This cap closes a 102 mm camera ball on the side where it merely turns on a fixed pin. The ball's motor is on the opposite side, so a brass counterweight must find room here: a ring 41 mm outside, 24.2 mm inside and 8 mm wide, as far out as possible.

Datum: the ball's centre, z outward along the pivot. The pin carries a 688 bearing (8 x 16 x 5) from z = 38 to 43; from z = 43.5 the pin is 18 mm across, and at z = 47 it meets a fixed bracket. Leads come through the hollow pin into the ball. The cap meets the ball's middle band at z = 28, where that is 81.4 mm wide inside, and is screwed to four posts topped at z = 19, at x = ±18, y = ±31.5, with 2.2 mm tapping screws. These also clamp the camera's 1.5 mm mounting plate, which lies on the posts, so the cap seats at z = 20.5.

In a hard landing the bearing takes about 5 N. Outdoor use; 200 a year.

Loads are tiny; what matters is a true bearing seat and weight in the right place. I print the cap in PA12, which allows the inner hub without tooling, and bore the seat afterwards, as sintered surfaces are too rough for a bearing.

The seat is 16.04 mm, for bonding, with a shoulder at z = 38 that leaves a 13 mm hole for the leads. Outside it the hub opens to 19.5 mm, clear of the pin's 18 mm collar. The hub is 24 mm across, so the brass ring slips over it from inside and is glued against the end wall, with its outer face at z = 44.7.

The skin is a 1.6 mm sphere; from z = 39.4 its outside runs on as a cone to a 48 mm flat at z = 46.3, 0.7 mm short of the bracket. The flat's edge stands 1.15 mm proud of the sphere. A lip centres the cap in the band, and four deep wells take the screws down to their posts.

The part in CadQuery (millimetres):

```python
"""Idler shell."""

import math
import cadquery as cq

BALL_R, BALL_WALL, BAND, BALL_FLAT, BALL_FLAT_D, BALL_SCREW, BALL_SEAT = 51, 1.6, 28, 46.3, 48, (18, 31.5), 20.5
BALANCE_RING = (24.2, 41, 8)  # bore, outside, width
JOINT_H = 18.5
JOINT_TOP_T = 3.5
OUTPUT_SCREW_R = 7
YOKE_X = 47
CLEAR = {2: 2.4, 2.2: 2.5, 2.5: 2.9, 3: 3.4, 4: 4.5}


def turned(profile):
    """A solid of revolution about Z from a profile of (diameter, z)."""
    return cq.Workplane("XZ").polyline([(d / 2, z) for d, z in profile]).close().revolve(360, (0, 0), (0, 1))


BELL_FLOOR = JOINT_H - JOINT_TOP_T
BEARING_D = 16
IDLER_BEARING_AT, IDLER_FLANGE_D = BELL_FLOOR - 5.5, 2 * OUTPUT_SCREW_R + 4
IDLER_SEAT = (BEARING_D + 0.04, YOKE_X - JOINT_H + IDLER_BEARING_AT)


def ball_zone(start, end, shoulder):
    """The ball's wall between two heights; a cone runs from the sphere out to the shoulder's radius."""
    def spot(r, z):
        return (math.sqrt(r * r - z * z), z)

    touch = BALL_R * math.sin(math.atan2(end, shoulder) - math.acos(BALL_R / math.hypot(end, shoulder)))
    inner_r = BALL_R - BALL_WALL
    return (
        cq.Workplane("XZ")
        .moveTo(*spot(BALL_R, start))
        .threePointArc(spot(BALL_R, (start + touch) / 2), spot(BALL_R, touch))
        .lineTo(shoulder, end)
        .lineTo(*spot(inner_r, end))
        .threePointArc(spot(inner_r, (start + end) / 2), spot(inner_r, start))
        .close()
        .revolve(360, (0, 0), (0, 1))
    )


def ball_side():
    """The cap without its hub: wall, lip and four screw wells."""
    x, y = BALL_SCREW
    top = cq.Workplane("XY", origin=(0, 0, BALL_R))
    wells = (
        top.rarray(2 * x, 2 * y, 2, 2)
        .circle(7 / 2)
        .extrude(-(BALL_R - BALL_SEAT))
        .intersect(cq.Workplane("XY").sphere(BALL_R - BALL_WALL / 2))
    )
    lip = turned([(78, BAND - 2), (80.2, BAND - 2), (80.8, BAND - 1.5), (80.8, BAND + 2), (78, BAND + 3.5)])
    return (
        ball_zone(BAND + 0.2, BALL_FLAT, BALL_FLAT_D / 2)
        .union(lip)
        .union(wells)
        .copyWorkplane(top)
        .rarray(2 * x, 2 * y, 2, 2)
        .cboreHole(CLEAR[2.2], 4.8, BALL_R - BALL_SEAT - 2, BALL_R)
    )


def make_idler_shell():
    (d, seat), hub, mouth = IDLER_SEAT, BALANCE_RING[0] - 0.2, IDLER_FLANGE_D + 1.5
    return ball_side().union(
        turned([(13, seat - 1.5), (hub, seat - 1.5), (hub, BALL_FLAT - BALL_WALL), (43, BALL_FLAT - BALL_WALL),
                (40, BALL_FLAT), (mouth, BALL_FLAT), (mouth, seat + 5),
                (d, seat + 4.5), (d, seat), (13, seat)])  # seat of a 688 bearing, bonded
    )


result = make_idler_shell()
```
